Some air pads on a measuring machine are pressed to their guide by disc springs, so that growth with heat doesn't change the film. This stud backs the springs. Taking the guide's face as zero, a wall tapped M12 × 1 runs from 24 to 44 mm, with a lock nut 6 mm high outside it. A spring cup stands in front: its shoulder is at 24.7 mm, and a pin of 5 mm diameter and 6 mm length points outward from it through the springs. These are 10 mm across and stack to 0.6 mm, or 1.6 mm where three are nested. They push with up to 795 N. The pin must be guided and must never bottom. Setting is by hand tool from outside; oil is not allowed. 660 are made a year.

Two jobs meet at the tip: a flat seat for the springs and a guide for the cup's pin. A 5.1 mm hole gives the pin 0.1 mm of play. It is 8 mm deep at full diameter, so the 6 mm pin can't reach the bottom even with the springs flat. After the 0.7 mm chamfer the end face is 10.6 mm across, enough to back a 10 mm disc to its rim.

The threaded body is 25 mm long. Its tip stands at 25.3 to 26.3 mm, just inside the wall, and its other end just clears the lock nut.

M12 × 1 lets the fitter set the spring's compression finely. The 8 mm hexagon tail takes a socket or a thin spanner, and passes through the nut. The stud is turned from 303 stainless bar, which stays clean without oil.

The part in OpenSCAD (millimetres):

```openscad
// Spring stud. z = 0 is its tip, against the springs, not the guide's face; z points outward, away from the guide.

$fn = 96;

STUD_D = 12;
STUD_L = 31;
STUD_HEX = 8;
STUD_HEX_L = 3.5;
CUP_H = 5.4;
CUP_PIN = 5;
CUP_PIN_L = 6;
CUP_SPRING_H = 0.6;
SPRING_STUD_L = STUD_L - CUP_H - CUP_SPRING_H;
DRILL_POINT = tan(20);  // 140 degrees
eps = 0.01;

// A blind hole that ends in the drill's point.
module drilled(d, depth) {
    r = d / 2;
    rotate_extrude()
        polygon([[0, -eps], [r, -eps], [r, depth], [0, depth + r * DRILL_POINT]]);
}

module hexagon(across_flats, height) {
    cylinder(d = across_flats / cos(30), h = height, $fn = 6);
}

// Its tail takes a socket from the end, or a thin spanner from the side.
module stud_body(length) {
    r = STUD_D / 2;
    rotate_extrude()
        polygon([[0, 0], [r - 0.7, 0], [r, 0.7], [r, length - 0.7], [r - 0.7, length], [0, length]]);
    translate([0, 0, length - eps])
        hexagon(STUD_HEX, STUD_HEX_L + eps);
}

difference() {
    stud_body(SPRING_STUD_L);
    drilled(CUP_PIN + 0.1, CUP_PIN_L + 2);
}
```
